Inside a robot's elbow a plastic tube shields cables from a spinning hollow shaft. The tube must not turn, and the cables need a firm hold where they enter it.

Datum: the tube's axis, where it crosses the rear face of the steel motor bracket; mm.
- Tube: 18 outside, 15 bore, ending 3.5 behind that face. Two notches, 4 wide, are cut 3.7 deep into its end, above and below. Two slots, 9 high and 9.5 deep, open the same end to the left and right.
- Bracket: flat, with an opening round the tube. Two M4 screws pass through it at 28 above the axis and 15 to either side.
- First cable bundle, about 10 thick: enters the tube from behind. Tie it 28 behind the face, 9 below the axis.
- Second bundle, about 11 thick: tie it 33 behind the face, 27 to the right and 21 below the axis.
- The load is cable drag only.
- The stay also keeps the tube from sliding back.

One bent strip can do both jobs, so I cut it from 1.5 mm DC01 sheet, bend it once and zinc plate it.

The upright part is 42 mm wide and lies on the bracket under the two existing M4 screws. Its holes are only 4.3 mm, so the eye stays close to the tube's axis. The eye is 18.2 mm across. Two tabs, 3.8 mm wide, reach 1.3 mm into it and engage the notches: they stop the tube turning, and the notch floors bear on them if it slides back. They end 0.3 mm short of the 15 mm bore, but that doesn't keep the cables off the steel: a soft bundle can press into the notches and side slots, and touch the tabs or the eye's edge. The part as drawn has sharp edges there; all edges of the eye and its tabs must be rounded to 0.3 mm before it is plated.

Below the eye the sheet turns rearward into a shelf 39 mm deep, widened to the right. One bundle lies on top of it and the other hangs beneath. Three slots serve two ties, because the outer tie passes round the shelf's edge. The ties draw both bundles against the shelf, whose rim and slots are drawn sharp too: their edges must also be rounded to 0.3 mm before plating.

The part in FreeCAD (millimetres):

```python
"""Tube stay. The two tabs in its eye engage the notches of the guard tube.

The origin lies in the bracket's rear face, 15.5 below the tube's axis. x points down, y to the right as seen from behind, and z rearward.
"""

import math
import FreeCAD as App
import Part
from FreeCAD import Vector

ELBOW_OFFSET = 30
TIE_T = 1.5
R_POST_SPOTS = [(-15, 58), (15, 58)]
STAY_Z, STAY_TIES, STAY_TAB = 14.5, {"tube": (0, 28), "elbow": (27, 33)}, 4


def rounded(corners):
    """A polygon through corners (point, radius)."""
    bends = []
    for k, (p, r) in enumerate(corners):
        a = (corners[k - 1][0] - p).normalize()
        b = (corners[(k + 1) % len(corners)][0] - p).normalize()
        half = a.getAngle(b) / 2
        reach = r / math.tan(half)
        middle = p + (a + b).normalize() * (r / math.sin(half) - r)
        bends.append((p + a * reach, middle, p + b * reach))
    edges = []
    for k, (start, middle, end) in enumerate(bends):
        if corners[k][1]:
            edges.append(Part.Arc(start, middle, end).toShape())
        edges.append(Part.LineSegment(end, bends[(k + 1) % len(bends)][0]).toShape())
    return Part.Face(Part.Wire(edges))


def upright(corners):
    """A plate of the sheet's thickness behind x = 0, through corners (y, z, radius)."""
    face = rounded([(Vector(-TIE_T, y, z), r) for y, z, r in corners])
    return face.extrude(Vector(TIE_T, 0, 0))


GUARD_D = 18
GUARD_BORE = 15
WIDTH = 42

# Sheet bent with an inner radius of one thickness
section = [
    (-50, 0, 0),
    (0, 0, 2 * TIE_T),
    (0, 8, 0),
    (-TIE_T, 8, 0),
    (-TIE_T, TIE_T, TIE_T),
    (-50, TIE_T, 0),
]
strip = rounded([(Vector(x, -WIDTH / 2, z), r) for x, z, r in section]).extrude(Vector(0, WIDTH, 0))

shelf = [(-21, 8, 0), (21, 8, 0), (29, 24, 3), (29, 39, 2), (12, 39, 3), (-9, 33, 3)]
part = strip.fuse(upright(shelf)).removeSplitter()

# Slots for the cable ties
tools = []
for y, z in [(u + side, v) for u, v in STAY_TIES.values() for side in (-3.5, 3.5)][:3]:
    tools.append(upright([(y - 1.5, z - 3, 1), (y + 1.5, z - 3, 1), (y + 1.5, z + 3, 1), (y - 1.5, z + 3, 1)]))

# Eye with its two tabs
eye_x = STAY_Z - ELBOW_OFFSET
eye = Part.makeCylinder(GUARD_D / 2 + 0.1, TIE_T, Vector(eye_x, 0, 0))
tab_l, tab_w = GUARD_D - GUARD_BORE - 0.6, STAY_TAB - 0.2
for x in (eye_x - GUARD_D / 2, eye_x + GUARD_D / 2):
    eye = eye.cut(Part.makeBox(tab_l, tab_w, TIE_T, Vector(x - tab_l / 2, -tab_w / 2, 0)))
tools.append(eye)

# Screw holes
for u, v in R_POST_SPOTS:
    tools.append(Part.makeCylinder(4.3 / 2, TIE_T, Vector(STAY_Z - v, u, 0)))

for tool in tools:
    part = part.cut(tool)

result = part.removeSplitter()
Part.show(result)
```
